A stepper motor turns a camera head through this worm, which must hold the head still when the power is off. It meshes with a throated bronze wheel of 64 teeth, module 1.25, single start, right-handed, at 48.15 mm between axes and 44 mm from the motor's face, the datum, and passes up to 43 N m at the wheel. The motor's 8 mm shaft, with a flat, reaches 21 mm; angular contact bearings of 15 × 24 × 5 and 8 × 24 × 8 sit at 4 to 9 and 70 to 78 mm, and the worm goes in through their 24 mm bore from the motor's end, runs in grease in a closed housing, and is needed 200 times a year.

Self-locking asks for a small lead angle. The centre distance leaves a 16 mm reference diameter, and 1.25 / 16 gives 4.5°, which holds at rest with friction above about 0.08.

Steel sliding on bronze must be hard and smooth, so I turn it from 16MnCr5, case-harden it to 58 HRC, grind the bearing seats and polish the thread. The thread is 18.5 mm outside and 24 long, six turns, more than the mesh uses.

At 43 N m the wheel pushes along the worm with 43 / 0.040 = 1,075 N. With the radial force this bends it by about 12 N m, or 57 MPa at the thread's 12.9 mm root.

The motor's shaft enters a bore 8 mm wide, up to 22 mm. That is why the near seat is 15 mm: it leaves 3.5 mm of wall. A 17.4 mm collar behind it is the bearing's shoulder and holds an M4 set screw on the shaft's flat. Everything stays under 24 mm, so it slides in.

The part in build123d (millimetres):

```python
"""Worm. One start, right-handed; a groove faces +x at the worm's middle."""

import math
from build123d import *

DOWN = (Align.CENTER, Align.CENTER, Align.MAX)


def cos(degrees):
    return math.cos(math.radians(degrees))


def tan(degrees):
    return math.tan(math.radians(degrees))


def at(point, z=(0, 0, 1), x=None):
    """A place whose z axis, and if given its x axis, point as named."""
    return Location(Plane(origin=point, z_dir=z, x_dir=x))


def outline(points, inset=0):
    """A sketch through corners (x, y) or (x, y, radius), drawn in by inset. A negative radius is a chamfer."""
    if sum(a[0] * b[1] - b[0] * a[1] for a, b in zip(points, [*points[1:], points[0]])) < 0:
        points = points[::-1]
    with BuildSketch(mode=Mode.PRIVATE) as shape:
        Polygon(*[p[:2] for p in points], align=None)
        for x, y, *radius in points:
            if radius:
                (fillet if radius[0] > 0 else chamfer)(shape.vertices().sort_by_distance((x, y, 0))[0], abs(radius[0]))
        if inset:
            offset(amount=-inset, kind=Kind.INTERSECTION)
    return shape.sketch


def turned(profile):
    """A body of revolution about z through corners (diameter, z) or (diameter, z, radius)."""
    with BuildPart() as body:
        revolve(Plane.XZ * outline([(p[0] / 2, *p[1:]) for p in profile]), Axis.Z)
    return body.part


def drill(places, d, depth):
    """Flat-bottomed holes into the part that is being built, down the z axis of each place."""
    with Locations(*places):
        Cylinder(d / 2, depth, align=DOWN, mode=Mode.SUBTRACT)


MODULE = 1.25
WORM_D = 16
WORM_AT = 44
WORM_HALF = 12
LEAD_ANGLE = math.degrees(math.asin(MODULE / WORM_D))
LEAD = math.pi * MODULE / cos(LEAD_ANGLE)
FAR_BEARING = 70
SET_SCREW_AT = 15
WORM_OUT, WORM_ROOT, WORM_NECK, WORM_COLLAR = WORM_D + 2 * MODULE, WORM_D - 2.5 * MODULE, 12.6, 17.4
WORM_GAP = LEAD / 2 + 0.06 - 2.5 * MODULE * tan(20)  # the groove's floor
WORM = [(8, 4), (15.008, 4, -0.4), (15.008, 9), (WORM_COLLAR, 9), (WORM_COLLAR, 23), (WORM_NECK, 23), (WORM_NECK, WORM_AT - WORM_HALF), (WORM_OUT, WORM_AT - WORM_HALF), (WORM_OUT, WORM_AT + WORM_HALF),
        (WORM_NECK, WORM_AT + WORM_HALF), (WORM_NECK, FAR_BEARING - 4), (11, FAR_BEARING - 4), (11, FAR_BEARING), (8.006, FAR_BEARING), (8.006, FAR_BEARING + 8, -0.4), (0, FAR_BEARING + 8), (0, 22), (8, 22)]

deep = (WORM_OUT - WORM_ROOT) / 2 + 0.3
flank_ = [(WORM_ROOT / 2, WORM_GAP / 2), (WORM_ROOT / 2 + deep, WORM_GAP / 2 + deep * tan(20))]
groove = Solid.sweep((Plane.XZ * outline([*flank_, *[(r, -z) for r, z in flank_[::-1]]])).face(), Wire([Edge.make_helix(LEAD, LEAD, WORM_D / 2)]), is_frenet=True)
with BuildPart() as worm:
    add(turned(WORM))
    for k in range(-4, 4):
        add(Pos(0, 0, WORM_AT + k * LEAD) * groove, mode=Mode.SUBTRACT)
    drill([at((WORM_COLLAR / 2, 0, SET_SCREW_AT), (1, 0, 0))], 4, 6)

result = worm.part
```
